The moving stage of a stacker's mast has an upright on its left. It rolls in the fixed mast outside it and guides the fork carriage inside it. Heights are from its lower end; other positions are from the middle of its outer face.

- Its own rollers sit on 45 mm spigots through it: at height 53, 10.4 forward, and at 368, 9.6 forward. Each bears 18 kN.
- Carriage rollers, 89 diameter and 25 wide, run inside with about 1 mm of play, from 48 to 1,153 high. They are 295 apart and bear 20 kN each. A side pad at the centre of each slides on the web.
- A cap closes the top at 1,201.
- A foot plate is screwed on below by two M10 screws, 16 inward and 52 to each side.
- The carriage's cheek passes 58 inward. The fixed mast's upright begins 5 outward. Forward, the nearest fixed part lies at 75; rearward, the nearest moving one lies at 85.
- 300 a year.

This upright is a track and a beam at once. I saw it from rolled mast section in S355, 1,201 long, 130 wide and 53 deep with 20 mm walls. The inside is 90 for the 89 mm rollers, and 5 mm stays free to the carriage's cheek.

The carriage's rollers make a couple of 20 kN x 295 mm = 5.9 kN m, or 50 MPa on 118 cm³. The 45 mm holes for the spigots lie near the middle of the web, where bending is low, so they take hardly anything from that. The spigots can be welded flush in the 20 mm web, which keeps the inside smooth for the sliding pad.

The holes differ by 0.8 mm fore and aft, as the brief sets them, so I drill them in a jig. The foot's M10 threads go 20 deep into the lower end at the two corners where web and flange meet, the places with the most steel round them.

The model, in build123d:

```python
"""Left inner channel."""

from build123d import *

SIDES = (1, -1)
UP = (0, 0, 1)
RIGHT = (1, 0, 0)
LEFT = (-1, 0, 0)
REAR = (0, 1, 0)
PITCH = {3: 0.5, 4: 0.7, 5: 0.8, 6: 1, 8: 1.25, 10: 1.5, 12: 1.75, 16: 2, 20: 2.5}  # ISO metric coarse
BULKHEAD_Y = -220
BULKHEAD_T = 20
MAST_TOP = 1323
MAST_FRONT = BULKHEAD_Y + BULKHEAD_T
CHANNEL_W = 130
CHANNEL_H = 53
CHANNEL_T = 20
OUTER_Y = MAST_FRONT + CHANNEL_W / 2
INNER_Y = OUTER_Y + 10
FOOT_Z = 82
FOOT_T = 20
FOOT_SCREW_X, FOOT_SCREW_Y = 16, 52  # from the back of an inner channel and off its middle, so that the foot is no wider than the channels
CAP_T = 20
INNER_Z, CAP_Z = FOOT_Z + FOOT_T, MAST_TOP - CAP_T
MAST_ROLLER_Z = (155, 470)
ROLLER_SET = (-0.4, 0.4)  # lower and upper stubs stand toward the flange that they bear on, so that the play leaves the forks level
STUB_SPIGOT = 45
LOW = (Align.CENTER, Align.CENTER, Align.MIN)


def at(point, axis=UP, x=None):
    """The place whose z runs along axis."""
    return Plane(origin=point, x_dir=x or (REAR if abs(axis[0]) > 0.9 else RIGHT), z_dir=axis).location


def bosses(points, axis, d, length, mode=Mode.ADD):
    with Locations(*[at(p, axis) for p in points]):
        Cylinder(d / 2, length, align=LOW, mode=mode)


def holes(points, axis, d, depth):
    bosses(points, axis, d, depth, Mode.SUBTRACT)


def blind_threads(points, axis, d, depth):
    """Tapped holes; the core is drilled three pitches deeper."""
    holes(points, axis, d, depth)
    holes(points, axis, d - PITCH[d], depth + 3 * PITCH[d])


def channel(length):
    """Mast section, with its back on x = 0 and its flanges toward -x."""
    with BuildSketch(mode=Mode.PRIVATE) as section:
        Rectangle(CHANNEL_H, CHANNEL_W, align=(Align.MAX, Align.CENTER))
        with Locations((-CHANNEL_T, 0)):
            Rectangle(CHANNEL_H, CHANNEL_W - 2 * CHANNEL_T, align=(Align.MAX, Align.CENTER), mode=Mode.SUBTRACT)
    extrude(section.sketch, amount=length)


def make_right_inner_channel():
    with BuildPart() as rail:
        channel(CAP_Z - INNER_Z)
        holes([(0, OUTER_Y + y - INNER_Y, z - INNER_Z) for y, z in zip(ROLLER_SET, MAST_ROLLER_Z)], LEFT, STUB_SPIGOT, CHANNEL_T)
        blind_threads([(-FOOT_SCREW_X, s * FOOT_SCREW_Y, 0) for s in SIDES], UP, 10, 20)
    return rail.part


with BuildPart() as rail:
    add(mirror(make_right_inner_channel(), about=Plane.YZ, mode=Mode.PRIVATE))

result = rail.part
```
